Smooth 2 mm steel rods carry the wheels and a gear of a toy car. They have no shoulders, so they need stops that a child can push on and that stay put. One stop design must serve all five places, which makes 250,000 a year.

Datum: the face that meets the neighbour.
- On the axles, that face rubs lightly on a plywood plate round a 2.25 mm hole. The rod continues past the stop.
- On a 42 mm fixed shaft, one stop stands flush with each end. Between them lie 25 mm of frame, an 8.4 mm gear and the gear's 0.6 mm of play.
- Room: 10 mm across.

The stop holds the car's weight endwise, 1.3 N, if the car lies on its side. It may get wet with salt water.

The fixed shaft sets the length: (42 - 25 - 8.4 - 0.6) / 2 = 4 mm. The bore runs right through, since the axles pass on beyond it.

PP bears salt water, gives a little when pressed on, and moulds quickly in this number.

A plain tight bore would stretch the whole ring. Instead, six shallow flutes leave six ribs that measure 1.9 mm across, 0.1 less than the rod. The ribs crush and the ring hardly stretches. Both mouths have a 0.3 mm lead-in to find the rod.

The outside is 5 mm across. The rubbing face is only 4 mm, with a cone 0.5 mm long behind it. That puts the parting line and the gate behind the face, where a little flash cannot scrape the plywood. The face still reaches well past the 2.25 mm hole. From there the outside tapers by 1 degree, and the free end is rounded.

CAD program (FreeCAD, mm):

```python
"""Collar."""

from math import radians, tan

import FreeCAD as App
import Part
from FreeCAD import Vector

PRESS_BORE, RIBS, FLUTE_D, FLUTE_DEPTH = 1.9, 6, 0.8, 0.2  # plastic bores, measured over their crush ribs
LEAD_IN = 0.3
DRAFT = 1
COLLAR_D = 5
COLLAR_L = 4
COLLAR_RELIEF = 0.5  # keeps the parting line and the gate behind the thrust face
UP = Vector(0, 0, 1)


def bore(diameter, length, blind=False):
    """The room of a bore along Z, with a lead-in at each mouth; a blind one has its floor at z = 0."""
    r = diameter / 2
    mouths = [Part.makeCone(r, r + LEAD_IN, LEAD_IN, Vector(0, 0, length - LEAD_IN))]
    if not blind:
        mouths.append(Part.makeCone(r + LEAD_IN, r, LEAD_IN))
    return Part.makeCylinder(r, length).fuse(mouths).removeSplitter()


def ribbed_bore(length, blind=False):
    """The room of a bore that grips a smooth shaft: its ribs crush, and the hub round them is hardly stretched."""
    # starting on -X keeps each flute's seam inside the bore
    flute = Part.makeCylinder(FLUTE_D / 2, length, Vector(-(PRESS_BORE / 2 + FLUTE_DEPTH - FLUTE_D / 2), 0, 0))
    flutes = [flute.rotated(Vector(0, 0, 0), UP, i * 360 / RIBS) for i in range(RIBS)]
    return bore(PRESS_BORE, length, blind).fuse(flutes).removeSplitter()


def boss(diameter, height):
    """A drafted boss on the XY plane."""
    return Part.makeCone(diameter / 2, diameter / 2 - height * tan(radians(DRAFT)), height)


def make_collar():
    collar = boss(COLLAR_D, COLLAR_L - COLLAR_RELIEF).translated(Vector(0, 0, COLLAR_RELIEF))
    top_edge = max(collar.Edges, key=lambda e: e.CenterOfMass.z)
    collar = collar.makeFillet(LEAD_IN, [top_edge])
    relief = Part.makeCone(COLLAR_D / 2 - COLLAR_RELIEF, COLLAR_D / 2, COLLAR_RELIEF)
    collar = collar.fuse(relief).removeSplitter()
    return collar.cut(ribbed_bore(COLLAR_L)).removeSplitter()


result = make_collar()
Part.show(result)
```
